The foot of a hand-pumped ram carries its thrust and houses its valves. Heights are from the 20 mm foot bolt, which lies between lugs 38 mm apart. The cylinder (M56 x 1.5) lands at 60 mm on a 47 x 2 O-ring. Around it the tank's shell, 80 mm outside and 77 inside, stands at 70 mm around a 73 x 2.5 O-ring. The pump barrel (M16 x 1.5) seats at 70 mm, 60 mm in front of the axis. A 12 mm thick link swings on an 8 mm fore-and-aft pin at 60 mm, 30 mm to the near side of the pump. Inside go a 6 mm inlet ball, a 9 mm outlet ball, an overload seat (M10 x 1) and a release screw (M10 x 1, 12 mm stem bore). Screw plugs on copper rings close the pump's gallery (M10 x 1) and the outlet and overload bores (M12 x 1.5, the latter behind its adjusting screw of the same thread); a taper plug (M8 x 1) closes the suction bore. Thrust is 91 kN and oil pressure up to 62 MPa. 4,000 a year.

A round body with a pump lobe, two valve bosses and a foot eye would waste much bar stock, so it is sand cast in ductile iron, with 1.5° of draft, and machined where it mates. The eye is 36 mm wide at its root and about 34.5 mm at the bolt: 91 kN / (20 x 34.5) = 132 MPa of bearing.

All passages are straight, so they can be drilled, from the outer faces or down from the top. Suction runs at 35 mm; outlet, overload and release bores lie at 50 mm, under the cylinder's floor. The ball seats are steps in these bores, reamed and then coined with a ball. The overload bore meets the pump's gallery ahead of the outlet ball, so it cannot let a raised load down. A 1 mm orifice from the cylinder slows the return.

A spigot of 76.8 mm centres the shell. A slot in the lobe, 13 mm wide, takes the link. The crossings need thermal deburring.

CAD program (CadQuery, mm):

```python
"""Valve base."""

import math
import cadquery as cq

PIVOT_HOLE = 20.5
BASE_D, BASE_LOW, BASE_TOP, DRAFT = 90, 28, 70, 1.5
LOBE_X, LOBE_NEAR, LOBE_FAR, BOSS_W, BOSS_R, EYE_R, EYE_W = 78, 40, 17, 24, 66, 22, 36
SHELL_D = 80
FLOOR = 60
SPIGOT_D = 76.8
SPIGOT_H = 10
CYLINDER_M = 56
FINE = 1.5
SHELL_GROOVE = (73.2, 3.4)
SHELL_SEAL_AT = 3.5
FLOOR_GROOVE_D, FLOOR_GROOVE_W, FLOOR_GROOVE_H = 49, 2.5, 1.6  # for the O-ring under the cylinder's end
PUMP_X = -60
BARREL_THREAD = 16
LEVER = 30
LINK_FOOT = 60
CHEEK_GAP = 13
LINK_SLOT_END, LINK_SLOT_FLOOR, LINK_SLOT_R, LINK_PIN_L = 16, 48, 4.5, 32
LINK_PIN_HOLE = 7.96
VALVE_Z, SUCTION_Z, GALLERY_Y, OUTLET_X, SUCTION_WAY, RELEASE_WAY = 50, 35, 5, -9, 170, 225
GALLERY_FACE, OUTLET_FACE, RELIEF_FACE, RELIEF_BOSS, SPOT_D, POINT = 75.5, 40, 60, 62.5, 18, 118
SUCTION_BORE = [(7, -28.5)]  # from the front, under the pump, to the tank's port
INLET_BORE = [(14.5, 51.5), (8, 44.5), (4, SUCTION_Z)]  # upright, under the pump's barrel
GALLERY_BORE = [(9, 65), (7.5, -OUTLET_X)]  # from the front, past the pump, to the outlet valve
OUTLET_BORE = [(10.5, 13), (6.5, GALLERY_Y)]  # from the far side
RELIEF_BORE = [(10.5, 12), (9, 1), (7.5, OUTLET_X)]  # from the rear; it bleeds the gallery, so a raised load stays up
RELEASE_BORE = [(12, 50), (9, 22), (6, 12)]
SUCTION_TAP, BARREL_TAP, GALLERY_TAP, OUTLET_TAP = (8, 1, 7), (BARREL_THREAD, FINE, 54), (10, 1, 67), (12, 1.5, 27)
RELIEF_TAP, SEAT_TAP, RELEASE_TAP = (12, 1.5, 34.75), (10, 1, 2.5), (10, 1, 35.5)
PORT_D, SUCTION_PORT_D, TANK_PORT, OUTLET_PORT, RELEASE_LEAD = 4, 5, 32.3, 16, 14
ORIFICE_D, ORIFICE_AT = 1, 13  # with the release wide open, it lets 2,000 kg down at 0.3 m/s


def tan_d(angle):
    return math.tan(math.radians(angle))


def level(way, x=0, y=0, z=VALVE_Z):
    """In the valve base, on a level bore that opens toward way, with z pointing outward."""
    return cq.Location((x, y, z), (0, 0, 1), way) * cq.Location((0, 0, 0), (0, 1, 0), 90)


def along(place, z):
    return place * cq.Location((0, 0, z))


SUCTION, INLET, GALLERY = level(SUCTION_WAY, PUMP_X, z=SUCTION_Z), cq.Location((PUMP_X, 0, 0)), level(180, y=GALLERY_Y)
OUTLET, RELIEF, RELEASE = level(90, OUTLET_X), level(0, y=GALLERY_Y), level(RELEASE_WAY)


def turned(profile):
    """A solid of revolution about z, from (diameter, z) corners."""
    return (
        cq.Workplane("XZ")
        .polyline([(d / 2, z) for d, z in profile])
        .close()
        .revolve(360, (0, 0, 0), (0, 1, 0))
        .val()
    )


def groove(d, root, z, width):
    return turned([(root, z), (d, z), (d, z + width), (root, z + width)])


def drilled(d, top, bottom):
    """The room that a drill leaves, with its point below bottom."""
    return turned([(0, top), (d, top), (d, bottom), (0, bottom - d / 2 / tan_d(POINT / 2))])


SPIGOT_TOP = BASE_TOP + SPIGOT_H
VALVES = [
    (SUCTION, LOBE_X + PUMP_X + 1, SUCTION_BORE, [SUCTION_TAP]),
    (INLET, BASE_TOP, INLET_BORE, [BARREL_TAP]),
    (GALLERY, LOBE_X, GALLERY_BORE, [GALLERY_TAP]),
    (OUTLET, BASE_D / 2, OUTLET_BORE, [OUTLET_TAP]),
    (RELIEF, RELIEF_BOSS, RELIEF_BORE, [RELIEF_TAP, SEAT_TAP]),
    (RELEASE, BOSS_R, RELEASE_BORE, [RELEASE_TAP]),
]
SPOT_FACES = [along(GALLERY, GALLERY_FACE), along(OUTLET, OUTLET_FACE), along(RELIEF, RELIEF_FACE)]  # under the plugs' copper rings
PORTS = [
    (SUCTION_PORT_D, SUCTION, SUCTION_BORE[0][1], SPIGOT_TOP, 3),
    (PORT_D, RELIEF, math.sqrt(TANK_PORT**2 - GALLERY_Y**2), SPIGOT_TOP, 2),
    (PORT_D, RELEASE, TANK_PORT, SPIGOT_TOP, 2),
    (PORT_D, OUTLET, OUTLET_PORT, FLOOR, 2),
    (ORIFICE_D, RELEASE, ORIFICE_AT, FLOOR, 2.5),
]
SPIGOT = [(SPIGOT_D, BASE_TOP), (SPIGOT_D, SPIGOT_TOP - 1.5), (SPIGOT_D - 1, SPIGOT_TOP)]


def base_casting(top):
    """The valve base as cast, parted at its underside: a round body, the pump's lobe, two valve bosses and the eye."""
    way = math.radians(RELEASE_WAY)
    plan = (
        cq.Sketch()
        .circle(BASE_D / 2)
        .push([(-(LOBE_X + BASE_D / 3) / 2, (LOBE_FAR - LOBE_NEAR) / 2)])
        .rect(LOBE_X - BASE_D / 3, LOBE_NEAR + LOBE_FAR)
        .reset()
        .push([(RELIEF_BOSS / 2, GALLERY_Y)])
        .rect(RELIEF_BOSS, BOSS_W)
        .reset()
        .push([(BOSS_R / 2 * math.cos(way), BOSS_R / 2 * math.sin(way))])
        .rect(BOSS_R, BOSS_W, angle=RELEASE_WAY)
        .reset()
        .clean()
        .vertices()
        .fillet(4)
        .reset()
    )
    body = cq.Workplane("XY", origin=(0, 0, BASE_LOW)).placeSketch(plan).extrude(top - BASE_LOW, taper=DRAFT)
    eye = (
        cq.Workplane("XZ")
        .moveTo(-EYE_R, 0)
        .threePointArc((0, -EYE_R), (EYE_R, 0))
        .lineTo(EYE_R + 2, BASE_LOW)
        .lineTo(-EYE_R - 2, BASE_LOW)
        .close()
        .extrude(EYE_W / 2, both=True)
    )
    drafted = (
        cq.Workplane("YX", origin=(0, 0, BASE_LOW))
        .rect(EYE_W, BASE_D)
        .extrude(BASE_LOW + EYE_R + 1, taper=DRAFT)
    )
    around_eye = cq.selectors.BoxSelector(
        (-EYE_R - 3, -EYE_W / 2 - 1, BASE_LOW - 0.1),
        (EYE_R + 3, EYE_W / 2 + 1, BASE_LOW + 0.1),
        boundingbox=True,
    )
    return body.union(eye.intersect(drafted)).edges(around_eye).fillet(3)


cylinder_bore = cq.Workplane("XY", origin=(0, 0, FLOOR)).circle(CYLINDER_M / 2).extrude(SPIGOT_TOP - FLOOR)  # M56x1.5
pivot_hole = cq.Workplane("XZ").circle(PIVOT_HOLE / 2).extrude(EYE_W, both=True)
link_slot = (
    cq.Workplane("XY", origin=(PUMP_X, -LINK_SLOT_END - LOBE_NEAR / 2, LINK_SLOT_FLOOR))
    .rect(CHEEK_GAP, LOBE_NEAR)
    .extrude(BASE_TOP)
    .edges("|Z")
    .fillet(LINK_SLOT_R)
)
link_pin = cq.Location((-LOBE_X, -LEVER, LINK_FOOT), (0, 1, 0), -90)

base = (
    base_casting(BASE_TOP)
    .union(turned([(0, BASE_TOP), *SPIGOT, (0, SPIGOT_TOP)]))
    .cut(groove(SHELL_D, SHELL_GROOVE[0], BASE_TOP + SHELL_SEAL_AT, SHELL_GROOVE[1]))
    .cut(cylinder_bore)
    .cut(groove(FLOOR_GROOVE_D + FLOOR_GROOVE_W, FLOOR_GROOVE_D - FLOOR_GROOVE_W, FLOOR, -FLOOR_GROOVE_H))
    .cut(pivot_hole)
    .cut(link_slot)
    .cut(drilled(LINK_PIN_HOLE, 0, -LINK_PIN_L - 2).moved(link_pin))
)

for place, mouth, bore, taps in VALVES:
    for d, reach in bore:
        base = base.cut(drilled(d, mouth, reach).moved(place))
    for d, _, reach in taps:
        base = base.cut(turned([(0, mouth), (d, mouth), (d, reach), (0, reach)]).moved(place))

for place in SPOT_FACES:
    base = base.cut(turned([(0, 0), (SPOT_D, 0), (SPOT_D, SPOT_D), (0, SPOT_D)]).moved(place))

base = base.cut(
    turned([(0, BOSS_R), (RELEASE_LEAD + 1, BOSS_R), (0, BOSS_R - (RELEASE_LEAD + 1) / 2)]).moved(RELEASE)
)

for d, bore, station, top, short in PORTS:
    point = along(bore, station).toTuple()[0]
    base = base.cut(drilled(d, top - point[2], short).moved(cq.Location(point)))

result = base
```
